It closes the rear of an 80 mm square servo motor, to IP65, between a frame at 0 and an encoder cover at 17 mm, and carries the rear bearing: 35 x 11 mm, starting at 2 mm, loaded with 218 N across and 237 N rearward, and held by a plate with M3 screws at 21.5 mm radius, 30° and each 120° on. Seen from the rear (x right, y up), it mates with the frame's 73.5 mm bore and rear face, both sealed with flange sealant, and its 2.5 mm pin (38.5 mm, 15°, 2.5 mm proud); M4 x 85 screws at 42.5 mm, 31.6° and each 90° on, heads at 11 mm; the cover's M3 screws at (22.7, 35.5) and its quarter turns, and 74 mm O-ring; the encoder's 24 mm pilot, M3 screws at x ±29 and 3 mm peg at y 19.5; and, through the top at x 1.5, 4.6 mm back, a 24 x 6.6 mm socket in a 1.6 mm thick seal, which has two feet that widen it to 28.3 mm at the frame. Inside, it must clear what is screwed to the frame's rear face: the socket's ears, 39.2 x 4.2 mm at y 35.4, with M2 screws 35 mm apart whose heads reach 6.1 mm; and an earth screw at 40.2 mm, 149.5°, whose 5.6 mm head reaches 4.2 mm, with its ring terminal, 5.5 mm wide, which reaches 9.5 mm to the right of the screw's middle and 3.3 mm back, and the 1.7 mm lead from there to the socket. Yearly need: 60,000.

So many bosses, pockets and openings in 17 mm of depth call for a die casting, in A380, with the fits turned from both sides.

The bearing's seat is 35.02 mm, in a boss of 43 mm at its root, which leaves a wall of 4 mm there and about 3.6 mm at the mouth. Its floor at 13 mm takes the rearward thrust. The boss ends at 2.2 mm, so the outer ring stands 0.2 mm proud and the plate pinches the ring, not the boss. Three ribs tie the boss to the outer wall, in line with the plate's screws.

The 24 mm encoder bore is turned in the same set-up as the bearing seat, so the two run true to each other. The socket's notch is 26.6 mm wide and 9.2 mm deep, and flares to 27.7 mm at the frame. The seal measures 27.2 x 9.8 mm over its outside, and 28.3 mm over its feet, and is squeezed 0.3 mm a side. The M4 heads sit in pockets on spot-faced, unpainted seats, which also earth the part.

CAD program (build123d, mm):

```python
"""Rear bracket."""

import functools
import math
from build123d import *

SQUARE = 80
LOBE = 26  # from the middle of a flat to the wall of the corner groove
GROOVE_R = 7.5
LOBE_R = 1.5
BRACKET_AT = 78
COVER_AT = 95
DRAFT, CORE_DRAFT = 1, 2
ROOT_FILLET = 0.6
LOBE_WALL = 1.7
STOCK = 0.5  # on cast faces that are machined
LEAD_IN = 0.4
SPIGOT_PLAY = 0.04
TIE_R, TIE_ANGLE = 42.5, 31.6
TIE_HOLE = 4.5
RING_BORE = 74
RIB_T = 2.5
FRAME_LIP_D = 73.5
DOWEL_D = 2.5
DOWEL_R = 38.5
DOWEL_PLAY = 0.1
REAR_BEARING = (15, 35, 11, 21.4)  # 6202
REAR_BEARING_AT = 80
SEAT_PLAY = 0.02
BRACKET_LENGTH = COVER_AT - BRACKET_AT
TIE_SEAT = 11
SPOT_FACE_D, SPOT_FACE = 7.3, 0.3  # bare seats, through which the tie screws earth the bracket
TIE_POCKET_R, TIE_POCKET_FROM = 3.8, 15
FRONT_SPIGOT_H, REAR_SPIGOT_H, REAR_SPIGOT_BORE = 2, 2.5, 70
BRACKET_ROOM_D, BRACKET_FLOOR = 70.6, 14
SEALING_LAND = 1.8  # of the joint face, round the front spigot
BEARING_BOSS_D, BEARING_PINCH = 43, 0.2  # the outer ring stands this much proud of its boss
BEARING_RELIEF_D, BEARING_RELIEF, ENCODER_PILOT_D = 29, 1, 24
RIB_TOP = 7.5
PLATE_SCREW_R, PLATE_SCREW_ANGLE, PLATE_BOSS_D = 21.5, 30, 8.5
PLATE_THREAD_END = 10
BOSS_CORE_D = 5.5
BOSS_CORE_FLOOR = 13.5
EAR_R, SMALL_BOSS_D = 29, 6.8  # screws of the encoder base
BASE_PEG_Y, BASE_PEG_HOLE, PIN_HOLE_DEEP = 19.5, 3, 3  # clocks the encoder base
BRACKET_POCKET_FROM, TERMINAL_POCKET_FROM = 14.5, 16.5
M3 = 3
M3_DEEP = 6
TEETH = 12
HALF_PITCH = 180 / TEETH
POWER_X = 1.5
NOTCH_W, NOTCH_DEEP, NOTCH_LEAD_IN, NOTCH_LEAD_ANGLE = 26.6, 9.2, 1.5, 20
POWER_SCREW_PITCH = 35
POWER_SCREW_Y = 35.4
EAR_POCKET_R = 2.6
EAR_POCKET_DEEP = 6.6
COVER_SCREW_X = 22.7
COVER_SCREW_Y = 35.5
COVER_THREAD_DEEP = 7


def polar(r, angle):
    return r * math.cos(math.radians(angle)), r * math.sin(math.radians(angle))


def quartered(x, y):
    """A point and its three repeats round the square."""
    return [(x, y), (-y, x), (-x, -y), (y, -x)]


TIE_POINTS = quartered(*polar(TIE_R, TIE_ANGLE))
COVER_POINTS = quartered(COVER_SCREW_X, COVER_SCREW_Y)
PLATE_POINTS = [polar(PLATE_SCREW_R, PLATE_SCREW_ANGLE + 120 * k) for k in range(3)]
EAR_POINTS = [(EAR_R, 0), (-EAR_R, 0)]
DOWEL_POINT = polar(DOWEL_R, HALF_PITCH)
BASE_PEG_POINT = (0, BASE_PEG_Y)


def level(z):
    return Plane.XY.offset(z)


def half_section(*points):
    """A sketch of (radius, z) points, to revolve about z."""
    with BuildSketch(Plane.XZ) as section:
        Polygon(*points, align=None)
    return section.sketch


def discs(points, d, z):
    with BuildSketch(level(z)) as circles:
        with Locations(*points):
            Circle(d / 2)
    return circles.sketch


def body_outline(z, inset=0, groove_r=GROOVE_R):
    """The motor's square outline, with a groove in each corner that keeps the way to its mounting bolts free."""
    with BuildSketch(level(z)) as outline:
        Rectangle(SQUARE - 2 * inset, SQUARE - 2 * inset)
        with Locations(*quartered(LOBE - inset + SQUARE / 4, LOBE - inset + SQUARE / 4)):
            RectangleRounded(SQUARE / 2, SQUARE / 2, groove_r + inset, mode=Mode.SUBTRACT)
        fillet([v for v in outline.vertices() if max(abs(v.X), abs(v.Y)) > SQUARE / 2 - inset - 0.01], LOBE_R - inset)
    return outline.sketch


def lobe_pockets(z, inner_r, start, end, tie_side, lobes=4):
    """Cores that keep the walls even: in so many of the eight lobes, outside inner_r, from start to end along the flat."""
    with BuildSketch(level(z)) as pockets:
        with PolarLocations(0, lobes, 270, 90 * lobes):
            with Locations((SQUARE / 2 - LOBE_WALL, start if tie_side else -end)):
                Rectangle(SQUARE / 4, end - start, align=(Align.MAX, Align.MIN))
        Circle(inner_r, mode=Mode.SUBTRACT)
        fillet(pockets.vertices(), 1)
    return pockets.sketch


def edges_at(part, z):
    return part.edges().filter_by(lambda edge: abs(edge.bounding_box().min.Z - z) + abs(edge.bounding_box().max.Z - z) < 0.01)


def drafted_body(start, end, inset=0, groove_r=GROOVE_R):
    """A length of that outline which narrows to the rear, so that it leaves its die."""
    with BuildPart() as body:
        extrude(body_outline(start, inset, groove_r), amount=end - start)
        draft(body.faces().sort_by(Axis.Z)[1:-1], level(start), DRAFT)
    return body.part


def tie_pockets(z):
    """Room for the heads of the tie screws, open to the flat and to the groove."""
    x, y = TIE_POINTS[0]
    with BuildSketch(level(z)) as pockets:
        with BuildSketch(mode=Mode.PRIVATE) as pocket:
            inner = x - TIE_POCKET_R
            Polygon((inner, SQUARE / 2), (inner, y - TIE_POCKET_R + 0.4), (SQUARE / 2 + 2, TIE_POCKET_FROM - 1.3), (SQUARE / 2 + 2, SQUARE / 2), align=None)
            fillet(pocket.vertices().group_by(Axis.X)[0].sort_by(Axis.Y)[0], TIE_POCKET_R)
        with PolarLocations(0, 4):
            add(pocket.sketch)
    return pockets.sketch


def terminal_pockets():
    """Cores in the bracket's wall: the power socket's notch, flared for its seal, and room for its ears."""
    front, floor, flare = -FRONT_SPIGOT_H - STOCK, BRACKET_LENGTH - COVER_THREAD_DEEP, math.tan(math.radians(NOTCH_LEAD_ANGLE))
    with BuildPart() as pockets:
        with BuildSketch(level(front)):
            with Locations((POWER_X, SQUARE / 2)):
                Rectangle(NOTCH_W + 0.2, SQUARE / 3)
        extrude(amount=NOTCH_DEEP - front, taper=DRAFT)
        with BuildSketch(level(-STOCK)):
            with Locations((POWER_X, SQUARE / 2)):
                Rectangle(NOTCH_W + 2 * flare * (NOTCH_LEAD_IN + STOCK), SQUARE / 4)
        extrude(amount=NOTCH_LEAD_IN + STOCK, taper=NOTCH_LEAD_ANGLE)
        with BuildSketch(level(front)):
            with Locations((POWER_X, POWER_SCREW_Y + EAR_POCKET_R)):
                RectangleRounded(POWER_SCREW_PITCH + 2 * EAR_POCKET_R, SQUARE / 5, EAR_POCKET_R, align=(Align.CENTER, Align.MAX))
        extrude(amount=EAR_POCKET_DEEP - front, taper=DRAFT)
        # the two upper lobes are cored from the room; one of them holds the earth screw
        with BuildSketch(level(front)):
            with PolarLocations(0, 2, 90, 180), Locations((SQUARE / 2 - LOBE_WALL, -TERMINAL_POCKET_FROM)):
                RectangleRounded(SQUARE / 5, LOBE - LOBE_WALL - TERMINAL_POCKET_FROM, EAR_POCKET_R, align=(Align.MAX, Align.MAX))
        extrude(amount=floor - front, taper=CORE_DRAFT)
        # bosses keep the cover's threads there blind, and so the room sealed
        extrude(discs(COVER_POINTS[:2], SMALL_BOSS_D, floor), amount=EAR_POCKET_DEEP - floor, taper=CORE_DRAFT, mode=Mode.SUBTRACT)
    return pockets.part


@functools.cache
def bracket_casting():
    """The rear bracket as it leaves the die, which parts at the front face."""
    front, rear, boss_face = -FRONT_SPIGOT_H - STOCK, BRACKET_LENGTH + STOCK, REAR_BEARING_AT - BRACKET_AT - STOCK
    seat_floor = REAR_BEARING_AT - BRACKET_AT + REAR_BEARING[2] - STOCK
    with BuildPart() as casting:
        add(drafted_body(-STOCK, rear))
        extrude(discs([(0, 0)], FRAME_LIP_D + 2 * STOCK, -STOCK), amount=-FRONT_SPIGOT_H, taper=CORE_DRAFT)
        extrude(discs([(0, 0)], RING_BORE + 2 * STOCK, rear), amount=REAR_SPIGOT_H, taper=CORE_DRAFT)
        extrude(discs([(0, 0)], REAR_SPIGOT_BORE - STOCK, rear + REAR_SPIGOT_H), amount=-REAR_SPIGOT_H, taper=CORE_DRAFT, mode=Mode.SUBTRACT)
        extrude(discs([(0, 0)], BRACKET_ROOM_D, front), amount=BRACKET_FLOOR - front, taper=CORE_DRAFT, mode=Mode.SUBTRACT)
        # bearing boss with the three bosses of the holding plate's screws
        extrude(discs([(0, 0)], BEARING_BOSS_D, BRACKET_FLOOR), amount=boss_face - BRACKET_FLOOR, taper=CORE_DRAFT)
        extrude(discs(PLATE_POINTS, PLATE_BOSS_D, BRACKET_FLOOR), amount=boss_face - BRACKET_FLOOR, taper=CORE_DRAFT)
        # ribs to the wall, and bosses for the encoder base
        with BuildSketch(level(BRACKET_FLOOR)):
            with PolarLocations(EAR_R - 1, 3, PLATE_SCREW_ANGLE):
                Rectangle(15, RIB_T + STOCK)
            with Locations(*EAR_POINTS):
                Circle(SMALL_BOSS_D / 2)
        extrude(amount=RIB_TOP - BRACKET_FLOOR, taper=CORE_DRAFT)
        fillet(edges_at(casting, BRACKET_FLOOR), ROOT_FILLET)
        add(terminal_pockets(), mode=Mode.SUBTRACT)
        land = FRAME_LIP_D / 2 + SEALING_LAND
        extrude(lobe_pockets(-STOCK, land, BRACKET_POCKET_FROM, LOBE - LOBE_WALL, False, lobes=2), amount=BRACKET_LENGTH - COVER_THREAD_DEEP + STOCK, taper=CORE_DRAFT, mode=Mode.SUBTRACT)
        # cores of the bearing seat, the encoder's pilot, the three bosses and the tie screws
        extrude(discs([(0, 0)], REAR_BEARING[1] - STOCK, boss_face), amount=seat_floor - boss_face, taper=CORE_DRAFT, mode=Mode.SUBTRACT)
        extrude(discs([(0, 0)], BEARING_RELIEF_D, seat_floor), amount=BEARING_RELIEF + STOCK, taper=CORE_DRAFT, mode=Mode.SUBTRACT)
        extrude(discs([(0, 0)], ENCODER_PILOT_D - STOCK, seat_floor), amount=rear - seat_floor, taper=CORE_DRAFT, mode=Mode.SUBTRACT)
        extrude(discs(PLATE_POINTS, BOSS_CORE_D, rear), amount=BOSS_CORE_FLOOR - rear, taper=CORE_DRAFT, mode=Mode.SUBTRACT)
        extrude(tie_pockets(rear), amount=TIE_SEAT + SPOT_FACE - rear, taper=DRAFT, mode=Mode.SUBTRACT)
        extrude(discs(TIE_POINTS, TIE_HOLE - STOCK, -STOCK), amount=TIE_SEAT + SPOT_FACE + STOCK, taper=CORE_DRAFT, mode=Mode.SUBTRACT)
    return casting.part


spigot, seat, pilot = (FRAME_LIP_D - SPIGOT_PLAY) / 2, (REAR_BEARING[1] + SEAT_PLAY) / 2, ENCODER_PILOT_D / 2
boss_face = REAR_BEARING_AT - BRACKET_AT + BEARING_PINCH
seat_floor = REAR_BEARING_AT - BRACKET_AT + REAR_BEARING[2]
boss_reach, rear, top = PLATE_SCREW_R + PLATE_BOSS_D / 2 + STOCK, BRACKET_LENGTH, BRACKET_LENGTH + REAR_SPIGOT_H
with BuildPart() as bracket:
    add(bracket_casting())
    # front: joint face, spigot, face of the boss, bearing seat and the encoder's pilot bore
    revolve(half_section(
        (0, -2 * FRONT_SPIGOT_H), (SQUARE, -2 * FRONT_SPIGOT_H), (SQUARE, 0), (spigot, 0), (spigot, LEAD_IN - FRONT_SPIGOT_H), (spigot - LEAD_IN, -FRONT_SPIGOT_H),
        (boss_reach, -FRONT_SPIGOT_H), (boss_reach, boss_face), (seat + LEAD_IN, boss_face), (seat, boss_face + LEAD_IN), (seat, seat_floor),
        (pilot, seat_floor), (pilot, top), (0, top)), Axis.Z, mode=Mode.SUBTRACT)
    # rear: the encoder's face, and the spigot and sealing face of the cover
    revolve(half_section(
        (pilot, rear - LEAD_IN), (pilot + LEAD_IN, rear), (REAR_SPIGOT_BORE / 2, rear), (REAR_SPIGOT_BORE / 2, top), (RING_BORE / 2 - LEAD_IN, top), (RING_BORE / 2, top - LEAD_IN),
        (RING_BORE / 2, rear), (SQUARE, rear), (SQUARE, 2 * top), (pilot, 2 * top)), Axis.Z, mode=Mode.SUBTRACT)
    extrude(discs(TIE_POINTS, TIE_HOLE, 0), amount=TIE_SEAT, mode=Mode.SUBTRACT)
    extrude(discs(TIE_POINTS, SPOT_FACE_D, TIE_SEAT), amount=SPOT_FACE, mode=Mode.SUBTRACT)
    extrude(discs(PLATE_POINTS, M3, 0), amount=PLATE_THREAD_END, mode=Mode.SUBTRACT)
    extrude(discs(COVER_POINTS, M3, rear), amount=-COVER_THREAD_DEEP - 1, mode=Mode.SUBTRACT)
    extrude(discs(EAR_POINTS, M3, rear), amount=-M3_DEEP, mode=Mode.SUBTRACT)
    extrude(discs([DOWEL_POINT], DOWEL_D + DOWEL_PLAY, 0), amount=PIN_HOLE_DEEP, mode=Mode.SUBTRACT)
    extrude(discs([BASE_PEG_POINT], BASE_PEG_HOLE, rear), amount=-PIN_HOLE_DEEP, mode=Mode.SUBTRACT)

result = bracket.part
```
